- Job: roof and two long walls of an outdoor camera head, closed by a floor below and a cover at each end. Rain from above must find no joint.
- Datum: centre of the floor's underside; x is the viewing direction, y runs along the shell.
- Floor: 126 x 166 x 14 mm, M3 threads in its long edges, 8 up, at y = ±20 and ±60.
- End covers at y = ±83: M4 screws at x = ±60, 35 and 108 up. A 2 mm lip enters the shell: 108.6 wide, round on top with a 62.6 mm radius about the tilt axis, 132 up.
- Each cover's gasket takes 3.5 mm along the outer edge; inside it, metal must meet metal.
- Motor driver on the inner front wall: M3 at y = ±30, 68 and 96 up.
- Two closable M4 openings in the roof, for purging.
- 150 a year for five years.

Roof and walls have one section from end to end, so a 6063 extrusion makes them in one piece, without a seam in the rain. The section is open below, which needs only a simple die. Each shell is then sawn to 166 mm, milled on its ends, drilled and tapped.

The wall is 5 mm: 3.5 for the covers' gasket and 1.5 for the metal seat inside it. It also sinks the heads of the M3 floor screws, four a side. Inside, 126 mm fits the floor, and the half-round roof of 63 mm radius takes the covers' lips with 0.4 mm of play.

Four square ribs of 11 mm run along the walls and take the covers' M4 threads, 11 mm deep at each end. They start 54.5 mm from the middle, just outside the lips. The die forms them, so no brackets are needed. But an open profile this wide can come out half a millimetre narrow, and the lips have only 0.2 mm a side between the ribs. So when the ends are milled, the inside is cleared there too, 2.5 mm deep: to 109 mm between the ribs and to 63 mm radius in the roof.

Plain holes in the front wall hold the driver, which sheds its heat there.

The part in FreeCAD (millimetres):

```python
"""Head shell. The datum, the centre of the floor's underside, lies at z = 75."""

import FreeCAD as App
import Part
from FreeCAD import Vector

FORE = Vector(1, 0, 0)
UP = Vector(0, 0, 1)
BOTH = (-1, 1)


class Holes:
    def __init__(self, points, normal, d, depth, kind="plain"):
        self.points = points
        self.normal = normal
        self.d = d
        self.depth = depth
        self.kind = kind


def grid_of(xs, ys, zs):
    return [Vector(x, y, z) for x in xs for y in ys for z in zs]


def pair(half, middle=0):
    return middle - half, middle + half


PITCH = {2.5: 0.45, 3: 0.5, 4: 0.7, 5: 0.8, 6: 1, 8: 1.25, 12: 1.75}  # ISO 261
CORE = {2.5: 2.05, 3: 2.5, 4: 3.3, 5: 4.2, 6: 5, 8: 6.8}
CLEAR = {2.5: 2.9, 3: 3.4, 4: 4.5, 5: 5.5, 6: 6.6, 8: 9}  # ISO 273
SUNK_HEAD = 2.24  # ISO 10642, in diameters
TAP_RUNOUT = 3  # pitches drilled past a blind thread
BODY_Z = 75
TILT_Z, BODY_R, BODY_Y, HOOD_T = 207, 68, 83, 5
HOOD_IN, HOOD_CHAMFER = BODY_R - HOOD_T, 3
PORT_X, PORT_Z, PORT_D = 60, (110, 183), 11
HOOD_TAPS = [Holes(grid_of(pair(PORT_X), [s * BODY_Y], PORT_Z), Vector(0, s, 0), 4, 11, "tap") for s in BOTH]
HOOD_ROW, HOOD_ROW_Z = (-60, -20, 20, 60), 83
HOOD_SINKS = [Holes(grid_of([s * BODY_R], HOOD_ROW, [HOOD_ROW_Z]), Vector(s, 0, 0), 3, HOOD_T, "sunk") for s in BOTH]
AXIS_DRIVER_Z = 157
AXIS_DRIVER_HOLES = Holes(grid_of([BODY_R], pair(30), pair(14, AXIS_DRIVER_Z)), FORE, CLEAR[3], HOOD_T)
PURGE_TAPS = Holes(grid_of([0], pair(60), [TILT_Z + BODY_R]), UP, 4, HOOD_T + 1, "thread")


def bore(point, normal, d, depth):
    """A cylinder of the given depth below the mouth, standing 1 mm out of it."""
    return Part.makeCylinder(d / 2, depth + 1, point + normal, normal * -1)


def drill(shape, *sets):
    for holes in sets:
        d = CLEAR[holes.d] if holes.kind == "sunk" else holes.d
        for point in holes.points:
            shape = shape.cut(bore(point, holes.normal, d, holes.depth))
            if holes.kind == "tap":
                shape = shape.cut(bore(point, holes.normal, CORE[d], holes.depth + TAP_RUNOUT * PITCH[d]))
            if holes.kind == "sunk":
                head = SUNK_HEAD * holes.d
                shape = shape.cut(Part.makeCone(head / 2, d / 2, (head - d) / 2, point, holes.normal * -1))
    return shape


def hood_section():
    def at(x, z):
        return Vector(x, -BODY_Y, z)

    def leg(s):
        """The corners of a leg, from its outer top round to its inner top."""
        return [
            at(s * BODY_R, TILT_Z),
            at(s * BODY_R, BODY_Z + HOOD_CHAMFER),
            at(s * (BODY_R - HOOD_CHAMFER), BODY_Z),
            at(s * HOOD_IN, BODY_Z),
            at(s * HOOD_IN, TILT_Z),
        ]

    def arch(r):
        return Part.Arc(at(-r, TILT_Z), at(0, TILT_Z + r), at(r, TILT_Z)).toShape()

    left = Part.makePolygon(leg(-1))
    right = Part.makePolygon(leg(1)[::-1])
    return Part.Face(Part.Wire(left.Edges + [arch(HOOD_IN)] + right.Edges + [arch(BODY_R)]))


def port(x, z):
    """A bar along the wall, rounded on its inner edges."""
    bar = Part.makeBox(PORT_D, 2 * BODY_Y, PORT_D, Vector(x - PORT_D / 2, -BODY_Y, z - PORT_D / 2))
    inner = [e for e in bar.Edges if abs(e.CenterOfMass.y) < 0.01 and abs(e.CenterOfMass.x) < PORT_X]
    return bar.makeFillet(2.5, inner)


hood = hood_section().extrude(Vector(0, 2 * BODY_Y, 0))
hood = hood.multiFuse([port(x, z) for x in pair(PORT_X) for z in PORT_Z]).removeSplitter()
hood = drill(hood, *HOOD_TAPS, *HOOD_SINKS, AXIS_DRIVER_HOLES, PURGE_TAPS)

result = hood
Part.show(result)
```
